Three live 600 V contacts plug a starter drawer onto bus bars, and this insulator carries them behind the drawer's earthed 2 mm back panel. Take the datum on the panel's rear face, midway along the row, with x along the bars. The contacts stand at x = -3, 76.2 mm apart; their 2 mm thick backs and 6 mm wide ears reach from x = -17 to 18, float ±1.25 mm along x and rock 4° each way. From each, a tab 6 mm wide rises at x = 17 through the panel to 14.7 mm in front of the datum, where a 4.5 mm cable joins it. The panel has 20.1 mm holes at x = 14.5 for this, and two M5 screws midway between contacts clamp base and a separate cap to it. Plugging loads the row with about 150 N. Bare live metal must be 25.4 mm from earthed metal. The panel's edge is at x = -26. We need 2,000 a year.

Distance to earth shapes this piece. A plain 52 × 192 mm plate would leave the contacts' ears only 9 mm from its edge, and little farther from the panel. I add a skirt 12 mm deep round the rim, so the path from an ear, round the skirt and back up to the panel is about 32 mm.

Through each panel hole goes a bush 19.5 mm in diameter and 24 mm high. The bare tab ends 9 mm below its top, and the 13.5 mm bore leaves the tab room to float.

The contacts must move, so the screws may not clamp them. Two pads, 2.6 mm high, take the clamping, and the 2 mm ears keep 0.6 mm of play between base and cap.

The material is PBT with 30 % glass, in a flame-retardant grade: stiff, and easily moulded with walls of 2.1 mm, at the skirt's rim, to 3 mm. Bushes and skirt point opposite ways, each with 1° of draft, and the bores have 0.5°, so a two-part mould opens straight.

The part in FreeCAD (millimetres):

```python
"""Stab base. Lies behind the panel, whose rear face is z = 0, with +z to the front; its bushes take the contacts' tabs and cables through, and its skirt puts more than 25.4 mm between contacts and panel."""

import math

import FreeCAD as App
import Part
from FreeCAD import Vector

CLEAR_5 = 5.5
WALL, DRAFT = 3, 1
BUS_PITCH = 76.2
STAB_PLATE, STAB_PAD_H, STAB_PAD_D, SKIRT_T, SKIRT_H = (52, 192), 2.6, 14, 2.5, 12
BUSH_X = 14.5
BUSH_D = 19.5
BUSH_BORE = 13.5
BUSH_H = 24
BUSHES = [(BUSH_X, k * BUS_PITCH) for k in (-1, 0, 1)]
STAB_SCREWS = [(0, k * BUS_PITCH / 2) for k in (-1, 1)]

X_AXIS, Z_AXIS = Vector(1, 0, 0), Vector(0, 0, 1)


def drafted_block(size, radius, height, draft):
    """Block with rounded corners, centred on z = 0, that narrows upwards by draft degrees."""
    x, y = size[0] / 2, size[1] / 2
    cx, cy = x - radius, y - radius
    inset = height * math.tan(math.radians(draft))

    across = Part.makePolygon([
        Vector(-x, -cy, 0),
        Vector(x, -cy, 0),
        Vector(x - inset, -cy, height),
        Vector(-x + inset, -cy, height),
        Vector(-x, -cy, 0),
    ])
    along = Part.makePolygon([
        Vector(-cx, -y, 0),
        Vector(-cx, y, 0),
        Vector(-cx, y - inset, height),
        Vector(-cx, -y + inset, height),
        Vector(-cx, -y, 0),
    ])
    parts = [
        Part.Face(across).extrude(Vector(0, 2 * cy, 0)),
        Part.Face(along).extrude(Vector(2 * cx, 0, 0)),
    ]
    for angle, px, py in ((0, cx, cy), (90, -cx, cy), (180, -cx, -cy), (270, cx, -cy)):
        corner = Part.makeCone(radius, radius - inset, height, Vector(0, 0, 0), Z_AXIS, 90)
        corner.rotate(Vector(0, 0, 0), Z_AXIS, angle)
        corner.translate(Vector(px, py, 0))
        parts.append(corner)
    return parts[0].multiFuse(parts[1:]).removeSplitter()


def drafted_pins(points, diameter, z, height, draft):
    """Round pins that stand on z and narrow upwards by draft degrees."""
    r = diameter / 2
    top = r - height * math.tan(math.radians(draft))
    return [Part.makeCone(r, top, height, Vector(x, y, z)) for x, y in points]


plate = drafted_block(STAB_PLATE, 2 * WALL, WALL, DRAFT)
plate.translate(Vector(0, 0, -WALL))
bushes = drafted_pins(BUSHES, BUSH_D, 0, BUSH_H, DRAFT)

# skirt and pocket go down from the plate's rear face
skirt = drafted_block(STAB_PLATE, 2 * WALL, SKIRT_H, DRAFT)
skirt.rotate(Vector(0, 0, 0), X_AXIS, 180)
skirt.translate(Vector(0, 0, -WALL))
pocket = drafted_block(
    [size - 2 * SKIRT_T for size in STAB_PLATE], 2 * WALL - SKIRT_T, SKIRT_H, -DRAFT
)
pocket.rotate(Vector(0, 0, 0), X_AXIS, 180)
pocket.translate(Vector(0, 0, -WALL))

base = plate.multiFuse(bushes + [skirt.cut(pocket)])

# the pads leave the contacts' ears room to float and rock
pads = [
    Part.makeCylinder(STAB_PAD_D / 2, STAB_PAD_H, Vector(x, y, -WALL - STAB_PAD_H))
    for x, y in STAB_SCREWS
]
base = base.multiFuse(pads).removeSplitter()

bores = drafted_pins(BUSHES, BUSH_BORE, -WALL, WALL + BUSH_H, DRAFT / 2)
screw_holes = [
    Part.makeCylinder(CLEAR_5 / 2, WALL + SKIRT_H + BUSH_H, Vector(x, y, -WALL - SKIRT_H))
    for x, y in STAB_SCREWS
]
for hole in bores + screw_holes:
    base = base.cut(hole)

result = base.removeSplitter()
Part.show(result)
```
